At the open end of a drone's arm sits a 2.4 W lamp, and this part plugs the tube and carries the lamp's pieces through vibration and rain. Taking the tube's end face as datum, the bore is 47 mm; a clamp round the tube, 56 mm in diameter, ends flush with it; and two M3 screws come in from opposite sides, 8 mm inside. The part must also hold a round board 40 mm in diameter facing outward, a lead socket with a 9 mm body behind and a spigot for a 6 mm hole, 3.8 mm long, and a clear cover whose round mouth is 46.2 mm wide; 600 a year.

Every interface is round and on one axis, so the holder is turned from 6061-T6 bar, with one cross hole drilled afterwards. Aluminium also leads the lamp's heat into the arm.

- The plug is 46.7 mm in diameter, 0.15 mm clear all round, and reaches 14 mm in, so 6 mm of it lies beyond the screws' axis.
- It is hollowed to 38 mm. The 4.35 mm wall that remains gives each M3 screw more than eight turns.
- A 56 mm flange, 3 mm thick, stops on the tube's end and covers the clamp's end face.
- A boss of 45.8 mm stands 3 mm above the flange. It centres the cover with 0.2 mm a side, and its flat top backs the whole board.
- The floor is 4 mm thick, just over the spigot's length, with a 6 mm hole for it.

CAD program (FreeCAD, mm):

```python
"""Lamp holder."""

import FreeCAD as App
import Part
from FreeCAD import Vector

WHEELBASE = 2200
ROTOR_R = WHEELBASE / 2
TUBE_D, TUBE_WALL = 50, 1.5
TUBE_END = 1148
LAMP_SCREW_X = 40
LAMP_LEAD_HOLE = 6
LAMP_FACE = 6
PLUS_Y = Vector(0, 1, 0)


def rod(at, way, d, length):
    return Part.makeCylinder(d / 2, length, at, way)


def turned(profile):
    """Revolves points (radius, length along the axis)."""
    points = [Vector(r, 0, z) for r, z in profile]
    section = Part.Face(Part.makePolygon(points + points[:1]))
    return section.revolve(Vector(0, 0, 0), Vector(0, 0, 1), 360)


LAMP_PLUG_R = TUBE_D / 2 - TUBE_WALL - 0.15
LAMP_HOLDER = [
    (LAMP_LEAD_HOLE / 2, LAMP_FACE),
    (LAMP_LEAD_HOLE / 2, 2),
    (19, 2),
    (19, -14),
    (LAMP_PLUG_R - 0.6, -14),
    (LAMP_PLUG_R, -13.4),
    (LAMP_PLUG_R, 0),
    (28, 0),
    (28, 2.5),
    (27.5, 3),
    (22.9, 3),
    (22.9, LAMP_FACE - 0.4),
    (22.5, LAMP_FACE),
]

holder = turned(LAMP_HOLDER)  # z from the tube's end
holder = holder.cut(rod(Vector(0, -TUBE_D, ROTOR_R + LAMP_SCREW_X - TUBE_END), PLUS_Y, 3, 2 * TUBE_D))

result = holder
Part.show(result)
```
